Two square tubes run forward from a mower's box to its front casters. At the root of each, this part ties the tube's inner side to the box's front wall. Datum: the corner where the tube's side (plane y 0) meets the wall (plane x 0), at bolt height; x negative forward, y negative away from the tube, in mm.

- The tube is 25 high. M6 bolts pass through it at x -30 and -104, z 0.
- The wall is flat and free from z -36 to 40, out to y -50. Bolts enter from the front; place them as needed.
- A caster pushes up with 120 N, 505 ahead of the wall. Assume that this part takes the whole bending moment.
- Left and right tubes are mirror images; one part number is preferred.
- 1,600 a year, outdoors.

120 N at 505 mm is 61 N m, and it tries to tip the tube up against the wall. One bolt at the tube's height would have no lever against that. So I put two on the wall, one above the other, 52 mm apart; the one that is pulled then sees 61 / 0.052, about 1.2 kN, which M6 carries easily.

That spacing sets the shape. The bracket is an angle of 6 mm 5052-H32, laser-cut and folded once, at 10 mm inside radius. It is 70 mm high at the wall, where the moment is greatest, and tapers to 26 mm at the front, just over the tube's height. The long leg is 120 mm and takes both tube bolts.

The short leg takes the bolts' pull in bending, so the bolts stand close to the fold, 25.5 mm from the corner. Even so, that lever sets the sheet's thickness. From the bolt to the middle of the long leg is 22.5 mm, and 1.17 kN there makes 26 N m. Each bolt has half the leg's height to bend, 35 x 6² / 6 = 210 mm³, so the stress is 125 MPa even if the fold turns freely; 5052-H32 yields at about 190. A 3 mm sheet would see 520 MPa, or 260 if the fold is kept from turning. The bracket still needs a load test.

The fold ends 6 mm from the edges of the wall holes and 11 mm from that of the nearer tube hole. Within two sheet thicknesses, folding can pull a hole oval, so these three are drilled after it.

The thick sheet needs long bolts. At the tube, this leg, the tube, the 3 mm gusset on its other side and a nut take 6 + 25 + 3 + 6 = 40 mm; at the wall, this leg, the 3 mm wall and its 4 mm nut take 13 mm. So I ask the frame's designer for M6 x 45 through the tube and M6 x 16 at the wall.

Above and below the middle the bracket is the same, so turned over it fits the other tube.

The model, in build123d:

```python
"""Inner bracket. Its corner stands on the origin: the long leg runs to -x, the short one to -y."""

from math import hypot
from build123d import *

SIDES = (-1, 1)
CUT = Mode.SUBTRACT
UP = (0, 0, 1)
AFT = (1, 0, 0)
LEFT = (0, -1, 0)
RIGHT = (0, 1, 0)
HEAVY, PLATE, SHEET, STRIP = 6, 3.04, 1.9, 1.52  # stock thicknesses
BEND_R = {HEAVY: 10, PLATE: 4, SHEET: 2, STRIP: 2}
BEND = HEAVY + BEND_R[HEAVY]
CLEAR = {3: 3.4, 4: 4.5, 5: 5.5, 6: 6.6, 8: 9}


def along(y):
    """Upright at y: sketches are (x, z), and it looks left."""
    return Plane.XZ.offset(-y)


def outline(points):
    """A face through corners (u, v) or (u, v, radius)."""
    face = Face(Wire.make_polygon([p[:2] for p in points]))
    for p in points:
        if len(p) > 2 and p[2]:
            face = face.fillet_2d(p[2], [min(face.vertices(), key=lambda v: hypot(v.X - p[0], v.Y - p[1]))])
    return face if face.normal_at().Z > 0 else -face


def mirrored(half):
    """The corners of the side v > 0, and their mirror image."""
    return half + [(p[0], -p[1], *p[2:]) for p in half[::-1] if p[1]]


def slab(plane, points, thickness, mode=Mode.ADD, taper=0):
    extrude(plane * outline(points), thickness, dir=plane.z_dir, taper=taper, mode=mode)


def pierce(points, d, way=UP, reach=4):
    """Holes through the sheet at each point."""
    add([Solid.make_cylinder(d / 2, 2 * reach, Plane(Vector(p) - Vector(way) * reach, z_dir=way)) for p in points], mode=CUT)


def flange(a, b, out, up, height, t=PLATE, corner=3, shape=None):
    """A wall bent square along the outside corner line a to b; the sheet runs out to it and turns up. shape: its corners (along, up) if it isn't plain."""
    a, b, out, up, r = Vector(a), Vector(b), Vector(out), Vector(up), BEND_R[t]
    centre, run = a + (up - out) * (r + t), b - a
    slant = (out - up).normalized()
    arcs = [Edge.make_three_point_arc(centre - up * k, centre + slant * k, centre + out * k) for k in (r, r + t)]
    add(Solid.extrude(Face(Wire([*arcs, Edge.make_line(arcs[0] @ 0, arcs[1] @ 0), Edge.make_line(arcs[0] @ 1, arcs[1] @ 1)])), run))
    wall = Plane(a, run.normalized(), run.normalized().cross(up))
    corners = [(0, r + t), (run.length, r + t), *(shape or [(run.length, height, corner), (0, height, corner)])]
    extrude(wall * outline(corners), t, dir=-out)


BOX_X = (-64, 148)
RAIL_Y = 110
RAIL_SIDE = 25
RAIL_SIDE_BOLTS = (-168, -94)
INNER_BOLT_Y, INNER_BOLT_RISE = 72, 26  # two bolts, one above the other, carry the rail's bending moment

high, bolt = INNER_BOLT_RISE + 9, RAIL_Y - RAIL_SIDE / 2 - INNER_BOLT_Y
with BuildPart() as bracket:
    slab(along(0), mirrored([(-BEND, high), (-30, high, 10), (-120, 13, 3)]), HEAVY)
    flange((0, 0, -high), (0, 0, high), AFT, LEFT, bolt + 20, HEAVY)
    # The wall holes and the nearer tube hole are drilled after folding
    pierce([(x - BOX_X[0], 0, 0) for x in RAIL_SIDE_BOLTS], CLEAR[6], RIGHT, HEAVY + 1)
    pierce([(0, -bolt, u * INNER_BOLT_RISE) for u in SIDES], CLEAR[6], AFT, HEAVY + 1)

result = bracket.part
```
